- Shows a wide band of cyan light at the rear of a clinic robot's column, so that people see from behind that it is on.
- Datum: z from the floor, y from the column's middle.
- Sits in a window of a 3.2 mm painted cover: z = 290 to 412, 26 mm wide, corners R8. The skin there is slightly curved and leans forward by about 4°.
- Lit by a rigid LED bar, 110 × 12 × 2.5 mm, 2 W, stuck on from behind and centred at z = 351.
- Directly above, another inlay's rim starts behind the cover at z = 414.5.
- It goes in from inside, before the cover is mounted.
- Wiped with disinfectant from outside; no load.
- 300 needed each year.

The lens has to fill a curved window and hold a flat LED bar, so front and back differ in shape. Printing makes both without a tool, which suits 300 a year. Translucent PETG, printed solid, spreads the light.

The front is 121.4 × 25.4 mm, 0.3 mm clear of the window all round. It follows the skin but lies 0.8 mm below it, so a cloth or a passing couch does not catch its edge.

Behind the cover a flange 36 mm wide laps the window by 5 mm on each side, as a bonding face. It laps 2 mm at the lower end and only 1.5 mm at the upper, where it stops at z = 413.5, clear of the inlay above.

The back is one flat plane, leaning 4° with the skin. The rigid bar therefore lies on it along its full length, and the flange stays 3 to 4 mm thick from end to end.

The model, in FreeCAD:

```python
"""Lamp lens."""

import math
import FreeCAD as App
import Part
from FreeCAD import Vector

COLUMN_ROWS = [(240, -255, 59, 270, 236, 2.45, 2.8), (270, -253, 36, 236, 222, 2.45, 2.7), (330, -250, -2, 184, 196, 2.4, 2.4), (420, -243, -39, 130, 166, 2.3, 2.1),
               (510, -234, -60, 94, 145, 2.2, 2.1), (630, -220, -70, 75, 128, 2.2, 2.1), (720, -206, -64, 80, 123, 2.2, 2.1), (840, -181, -38, 109, 129, 2.3, 2.05),
               (960, -148, 17, 171, 148, 2.3, 2.1), (1050, -124, 86, 238, 167, 2.3, 2.1), (1140, -101, 180, 320, 187, 2.3, 2.1)]
COLUMN_WALL = 3.2
SHELL_DRAFT = 3  # the shells meet at a slight ridge, so that they leave their tools
LAMP_Z = (290, 412)
LAMP_W = 26


def smooth(rows, x):
    """The values of the rows at x, on a curve that flows through them."""
    def rate(i, c):
        a, m, b = rows[max(i - 1, 0)], rows[i], rows[min(i + 1, len(rows) - 1)]
        if a is m or b is m:
            return (b[c] - a[c]) / (b[0] - a[0])
        return ((m[c] - a[c]) / (m[0] - a[0]) * (b[0] - m[0]) + (b[c] - m[c]) / (b[0] - m[0]) * (m[0] - a[0])) / (b[0] - a[0])
    k = max(0, min(len(rows) - 2, sum(row[0] <= x for row in rows) - 1))
    h = rows[k + 1][0] - rows[k][0]
    t = (x - rows[k][0]) / h
    return [(1 + 2 * t) * (1 - t) ** 2 * rows[k][c] + t * (1 - t) ** 2 * h * rate(k, c) + t * t * (3 - 2 * t) * rows[k + 1][c] + t * t * (t - 1) * h * rate(k + 1, c)
            for c in range(1, len(rows[0]))]


def steps(first, last, count):
    return [first + (last - first) * k / count for k in range(count + 1)]


def oval(angle, fullness):
    """A point of the unit superellipse."""
    c, s = math.cos(angle), math.sin(angle)
    r = (abs(c) ** fullness + abs(s) ** fullness) ** (-1 / fullness)
    return r * c, r * s


def inset(surface, level, angle, depth, axis):
    """The point at that level which lies depth under a lofted surface, measured square to it."""
    if not depth:
        return surface(level, angle)
    source = level
    for _ in range(3):
        at = surface(source, angle)
        normal = (surface(source, angle + 1e-3) - surface(source, angle - 1e-3)).cross(surface(source + 0.5, angle) - surface(source - 0.5, angle))
        normal.normalize()
        source = level + depth * normal.dot(axis)
    point = at - normal * depth
    return point + axis * (level - point.dot(axis))


def window(z, width, radius):
    """A rounded opening in the middle of the rear shell, seen along X."""
    box = Part.makeBox(300, width, z[1] - z[0], Vector(-300, -width / 2, z[0]))
    return box.makeFillet(radius, [e for e in box.Edges if e.BoundBox.XLength > 299])


def shell_point(side, z, angle, depth=0):
    """A point of the front (1) or rear (-1) shell; angle runs from seam to seam and a little past."""
    def surface(z, angle):
        rear, widest, front, half, behind, ahead = smooth(COLUMN_ROWS, z)
        tip, (u, v) = (front if side > 0 else rear), oval(angle, ahead if side > 0 else behind)
        lean = math.tan(math.radians(SHELL_DRAFT)) * abs(tip - widest)
        return Vector(widest + (tip - widest) * u, side * (half * max(abs(v), u < 0) - lean * u * abs(v)) * math.copysign(1, v), z)
    return inset(surface, z, angle, depth, Vector(0, 0, 1))


def lamp_window(gap=0):
    return window((LAMP_Z[0] + gap, LAMP_Z[1] - gap), LAMP_W - 2 * gap, 8 - gap)


def skin_patch(side, z, half, depth):
    """A strip of the solid behind the middle of a shell."""
    def curve(level):
        reach = min(steps(0, 1, 50), key=lambda a: abs(abs(shell_point(side, level, a).y) - half - 8))
        points = [shell_point(side, level, a, depth) for a in steps(-reach, reach, 8)]
        spline = Part.BSplineCurve()
        spline.interpolate(Points=points, Parameters=[float(k) for k in range(9)])
        back = Vector(-side * 45, 0, 0)
        first, last = points[0], points[-1]
        return Part.Wire([spline.toShape(), Part.makeLine(last, last + back), Part.makeLine(last + back, first + back), Part.makeLine(first + back, first)])
    return Part.makeLoft([curve(level) for level in steps(z[0] - 10, z[1] + 10, 8)], True, False, False, 8)


GLUE_LINE = 0.1  # what is bonded to a formed cover is held on a fixture, and a thicker bead takes up the tolerance of the forming
LAMP_AT = App.Placement(Vector(-241, 0, sum(LAMP_Z) / 2), App.Rotation(Vector(0, 1, 0), 94))  # the flat back of the lamp lens
side = -1
opening = lamp_window(0.3)
z = (LAMP_Z[0], LAMP_Z[1] - 0.5)
width = LAMP_W
sunk = 0.8
back = Part.makeBox(300, 100, 100, Vector(-150, -50, 0)).transformed(LAMP_AT.toMatrix())

part = skin_patch(side, z, width / 2, COLUMN_WALL + 2 * GLUE_LINE)
part = part.common(window((z[0] - 2, z[1] + 2), width + 10, 5))
part = part.fuse(skin_patch(side, z, width / 2, sunk).common(opening))
part = part.cut(back).removeSplitter()

result = part
Part.show(result)
```
